- Half of a sprung jaw that plugs onto a live busway bar. Two face each other on a copper strap and share 100 A. A switch has four jaws: 24,000 leaves a year.
- Datum: the back of the switch box, measured outward; heights from the strap's face (mm).
- Strap: 13 wide, 3 thick, ending at 26, with 3.1 holes at 9.5 and 16.5.
- Bar: 6.35 thick, in line with the strap. It is to be touched at about 36.
- A steel spring lies on the leaf's outer side and presses it toward the bar just behind the contact.
- An insulator ends at 3.
- The next bar is 19 away and needs 5.5 of air, which leaves 8.8 above the strap's face.
- The box is swung on by hand, so bar and jaw may be out of line. 40 °C around it, hotter under load.

The leaf has to conduct well and still spring when hot. CuCr1Zr does both; pure copper would soon stay bent. At 24,000 a year a blanking die and multi-slide pay. Silver keeps the contact's resistance low.

- **Grip.** At rest the two leaves stand 5.6 mm apart, so a 6.35 bar spreads each by 0.39 mm. Over about 18 mm of free length that is 3 x 128,000 x 1.2 x 0.39 / (2 x 18²) = 277 MPa, an estimate to be tested.
- **Section.** 13 x 1.2 mm. At the rivet holes the pair has 2 x 9.9 x 1.2 = 23.8 mm²: 4.2 A/mm², high but over a short length.
- **Mouth.** The tips curl back, and their foremost points are 12.4 mm apart. A bar up to 3 mm out of line still slides in, and meets no sharp edge.
- **Height.** The curl ends 7.8 mm above the strap, inside the 8.8 allowed even when spread.

The part in OpenSCAD (millimetres):

```openscad
// Jaw leaf.

$fn = 96;

JAW_W = 13;
LEAF_T = 1.2;
JAW_RIVETS = [9.5, 16.5];
JAW_RIVET_D = 3;
LEAF_ROOT = 5;
LEAF_CREST = [28.5, 6.2];
LEAF_FALL = -33;
eps = 0.01;

function polar(length, angle) = length * [cos(angle), sin(angle)];
function normal(angle) = [-sin(angle), cos(angle)];
function heading(a, b) = atan2(b.y - a.y, b.x - a.x);

mid = LEAF_T / 2;
valley = LEAF_CREST + polar(8.5, LEAF_FALL);
curl = valley + polar(9, 22);
path = [[LEAF_ROOT, mid], [22, mid], LEAF_CREST, valley, curl, curl + polar(7.5, 162)];
bends = [2.6, 3.6, 2.6, 2.2];

// One face of the strip: the path with rounded bends, shifted d to its left
function face(d) = let (last = len(path) - 1) [
    path[0] + d * normal(heading(path[0], path[1])),
    for (i = [1 : last - 1])
        let (
            a = heading(path[i - 1], path[i]),
            turn = heading(path[i], path[i + 1]) - a,
            r = bends[i - 1],
            side = sign(turn),
            centre = path[i] - polar(r * tan(abs(turn) / 2), a) + side * r * normal(a),
            steps = ceil($fn * abs(turn) / 360)
        )
        for (k = [0 : steps])
            centre + (d - side * r) * normal(a + turn * k / steps),
    path[last] + d * normal(heading(path[last - 1], path[last]))
];

module leaf_profile() {
    upper = face(mid);
    lower = face(-mid);
    polygon(concat(upper, [for (i = [len(lower) - 1 : -1 : 0]) lower[i]]));
}

module jaw_rivet_holes() {
    for (x = JAW_RIVETS)
        translate([x, -eps, 0])
            rotate([-90, 0, 0])
                cylinder(h = LEAF_T + 2 * eps, r = JAW_RIVET_D / 2 + 0.05);
}

difference() {
    linear_extrude(height = JAW_W, center = true)
        leaf_profile();
    jaw_rivet_holes();
}
```
